Design the housing of a kiosk robot's head. Datum: foot of the face plane, in the middle; heights up, depths back. The housing leans back 1° about it: speaker housings, cap, blower and plugs are placed along the leaning housing, all else from the upright face.

- Front: closed by a face 251 x 177 mm with 33 mm corners, upright above height 62, leaning out 21° below.
- Below: 10 mm steel sleeves at x ±60, depths 42 and 92, take the neck bolts' clamp. Cables need 25 mm at depth 69.
- Sides: an 82 mm speaker housing at height 91, depth 69; three screws on 25 mm radius, one lead.
- Crown: a cap, screws at x ±40, depth 69; five leads.
- Back: a 50 x 50 x 15 mm blower at x 72, height 36, exhausting at x 28, height 50; its two 2.9 mm screws sit at (-20, -20) and (20, 20) from its middle. Two M4 spacers end at x ±76, height 163, depth 135. Plugs between heights 70 and 144 need access.

Children tug with 35 N. 1,000 a year.

A closed, rounded box with one open end suits moulding. I use ABS, 3 mm thick, drawn off a core along its depth. It is 258 x 184 mm at the face plane and 137 mm deep, with 36 mm corners and 1° of draft. The rim follows the face, upright above and slanted below.

Openings in the back lie along the draw and are moulded: seven exhaust slots, a 192 x 74 mm port for the plugs with a 2 mm rebate for its cover, and two raised pads that meet the spacers squarely. The 22 holes in floor, sides and crown lie across the draw. They would need slides in the mould, so they are drilled in a jig afterwards.

The sleeves pass the floor in 10.2 mm holes, so the bolts' clamp never rests on the plastic.

The part in CadQuery (millimetres):

```python
"""Head shell. Origin at the foot of the face plane, in the middle; y up, z forward, so depths are negative z. These axes lean back 1 degree with the shell."""

from math import cos, radians, sin, tan
import cadquery as cq

THICK = 2
DRAFT = 1
CLEAR = {2.2: 2.5, 2.5: 2.8, 2.9: 3.2, 3: 3.4, 4: 4.5, 5: 5.5, 6: 6.6}
PILOT = {2.2: 1.7, 2.9: 2.3}  # tapping screws in ABS


def grid(xs, ys):
    return [(x, y) for x in xs for y in ys]


def pair(half, middle=0):
    return middle - half, middle + half


HEAD_W, HEAD_H, HEAD_D, HEAD_R, HEAD_WALL, HEAD_DRAFT = 258, 184, 137, 36, 3, 1
RIM_Z = 5
FRAME_T = 3
HEAD_AXIS_Z = -69  # ears, cap and cable way
NECK_BOLTS, NECK_WAY = grid(pair(60), (-42, -92)), 25
SLEEVE_D = 10  # steel sleeves take the neck bolts' clamp past the plastic, and locate the head
SPACERS, SPACER_L = grid(pair(76), (163,)), 110  # from the carrier, an upright plate 23 mm behind the face plane, to the back of the head
PORT, PORT_Y, PORT_COVER, COVER_T = (192, 74), 107, (216, 86), 2  # opening in the back of the head, behind all its plugs
PORT_SCREWS = grid(pair(102), pair(28, PORT_Y))
JAW_H, JAW_SLANT, JAW_T = 62, 21, 2.5
EAR_Y = 91
EAR_SCREWS = [(25 * cos(radians(a)), 25 * sin(radians(a))) for a in (90, 210, 330)]
CAP_PITCH = 80
CAP_SCREWS = grid(pair(CAP_PITCH / 2), (0,))
CAP_WELLS = grid(pair(21), pair(20))
CARRIER_Z = -23
FAN_AT = (72, 35.5)
FAN_SIZE = 50
FAN_HOLES = [(-20, -20), (20, 20)]
OUTLET_W = 20
OUTLET_Y = (FAN_SIZE - OUTLET_W) / 2
COWL_L = 40
EXHAUST_SLOT, EXHAUST_PITCH, EXHAUST_COUNT = (16, 3), 5.2, 7
DUCT_WALL = 1.6


def slope(degrees):
    return tan(radians(degrees))


def jaw_front(y):
    return FRAME_T + JAW_T / cos(radians(JAW_SLANT)) + (JAW_H - y) * slope(JAW_SLANT)


HEAD_SHRINK = -HEAD_AXIS_Z * slope(HEAD_DRAFT)
UPRIGHT = cq.Location((0, 0, 0), (1, 0, 0), HEAD_DRAFT)  # the shell leans back by its draft, so that its floor lies level
FLOOR = cq.Location((0, 0, 0), (1, 0, 0), 90 + HEAD_DRAFT)
EARS = [
    cq.Location((s * (HEAD_W / 2 - HEAD_SHRINK), EAR_Y, HEAD_AXIS_Z), (0, 1, 0), s * (90 + HEAD_DRAFT))
    for s in (-1, 1)
]
CAP = cq.Location((0, HEAD_H - HEAD_SHRINK, HEAD_AXIS_Z), (1, 0, 0), -90 - HEAD_DRAFT)
SPACER_ENDS = [UPRIGHT * cq.Location((x, y, CARRIER_Z - THICK - SPACER_L)) for x, y in SPACERS]


def level(z, y=0):
    return cq.Workplane("XY", origin=(0, y, z))


def rounded(width, height, r):
    return cq.Sketch().rect(width, height).vertices().fillet(r)


def holes(plane, d, points, depth=4):
    """Round holes that reach depth to both sides of the plane."""
    return plane.pushPoints(points).circle(d / 2).extrude(depth, both=True)


def posts(points, d, root, tip):
    """Drafted round bosses along z, d across at their tip."""
    height = tip - root
    return level(root).pushPoints(points).circle(d / 2 + height * slope(DRAFT)).extrude(height, taper=DRAFT)


def pilots(points, z, thread, depth):
    """Cored holes for tapping screws that enter at the points and run along z."""
    mouth = PILOT[thread] / 2 + 0.05
    return level(z).pushPoints(points).circle(mouth).extrude(depth, taper=0.6)


def turned(*profile):
    """A body of revolution about z, through (radius, z)."""
    return cq.Workplane("XZ").polyline(profile).close().revolve(360, (0, 0), (0, 1)).val()


def head_body(wall, edge):
    ahead = 40
    grown = 2 * (ahead * slope(HEAD_DRAFT) - wall)
    return (
        level(ahead, HEAD_H / 2)
        .placeSketch(rounded(HEAD_W + grown, HEAD_H + grown, HEAD_R + grown / 2))
        .extrude(wall - HEAD_D - ahead, taper=HEAD_DRAFT)
        .faces("<Z")
        .edges()
        .fillet(edge)
    )


def before_the_rim():
    """All that lies in front of the head shell's rim, which is upright beside the visor and leans out along the jaw."""
    knee = JAW_H + (jaw_front(JAW_H) - RIM_Z) / slope(JAW_SLANT)
    return (
        cq.Workplane("YZ")
        .polyline([(-80, jaw_front(-80)), (knee, RIM_Z), (HEAD_H + 80, RIM_Z), (HEAD_H + 80, 150), (-80, 150)])
        .close()
        .extrude(HEAD_W, both=True)
        .rotate((0, 0, 0), (1, 0, 0), HEAD_DRAFT)
    )


def head_shell_holes():
    """Holes that are drilled after moulding: (place with z out of the shell, diameter, points)."""
    drivers = grid(pair(CAP_PITCH / 2), (HEAD_AXIS_Z + HEAD_H * slope(HEAD_DRAFT),))  # in line with the cap's screws
    floor = [(FLOOR, SLEEVE_D + 0.2, NECK_BOLTS), (FLOOR, 10, drivers), (FLOOR, NECK_WAY, [(0, HEAD_AXIS_Z)])]
    ears = [(ear, d, points) for ear in EARS for d, points in ((CLEAR[2.9], EAR_SCREWS), (10, [(0, 0)]))]
    crown = [(CAP, CLEAR[2.9], CAP_SCREWS), (CAP, 10, [(0, 0), *CAP_WELLS])]
    return floor + ears + crown


def head_moulding():
    shell = head_body(0, 8).cut(head_body(HEAD_WALL, 8 - HEAD_WALL)).cut(before_the_rim())

    grille = (  # exhaust grille
        level(-HEAD_D)
        .center(FAN_AT[0] - (FAN_SIZE + COWL_L - DUCT_WALL) / 2, FAN_AT[1] + OUTLET_Y)
        .rarray(EXHAUST_PITCH, 1, EXHAUST_COUNT, 1)
        .slot2D(*EXHAUST_SLOT, 90)
        .extrude(HEAD_WALL)
    )
    shell = shell.cut(grille)
    shell = shell.cut(holes(level(-HEAD_D), CLEAR[2.9], [(FAN_AT[0] + x, FAN_AT[1] + y) for x, y in FAN_HOLES]))

    for seat in SPACER_ENDS:  # dimples, square to the spacers
        x, y, _ = seat.toTuple()[0]
        shell = (
            shell.union(cq.Workplane(obj=turned((0, 0), (5.5, 0), (7.5, -2.5), (0, -2.5)).moved(seat)))
            .cut(cq.Workplane(obj=turned((0, -HEAD_WALL), (4.3, -HEAD_WALL), (5.5, -6), (0, -6)).moved(seat)))
            .cut(holes(level(-HEAD_D), CLEAR[4], [(x, y)], 6))
        )

    ledge, (width, height) = COVER_T - HEAD_D, PORT_COVER  # the cover lies flush in a rebate
    surround = (
        level(HEAD_WALL - HEAD_D, PORT_Y)
        .placeSketch(rounded(width + 2 * HEAD_WALL, height + 2 * HEAD_WALL, 8 + HEAD_WALL))
        .extrude(COVER_T, taper=20)
    )
    rebate = (
        level(ledge, PORT_Y)
        .placeSketch(rounded(width + 0.6, height + 0.6, 8.3))
        .extrude(-COVER_T, taper=-DRAFT)
    )
    window = level(ledge - 4, PORT_Y).placeSketch(rounded(*PORT, 6)).extrude(8)
    return (
        shell.union(surround)
        .cut(rebate)
        .cut(window)
        .union(posts(PORT_SCREWS, 6, ledge + HEAD_WALL, ledge + 10))
        .cut(pilots(PORT_SCREWS, ledge, 2.9, 8.5))
    )


shell = head_moulding()
for place, d, points in head_shell_holes():
    shell = shell.cut(holes(cq.Workplane(cq.Plane(place)), d, points))

result = shell
```
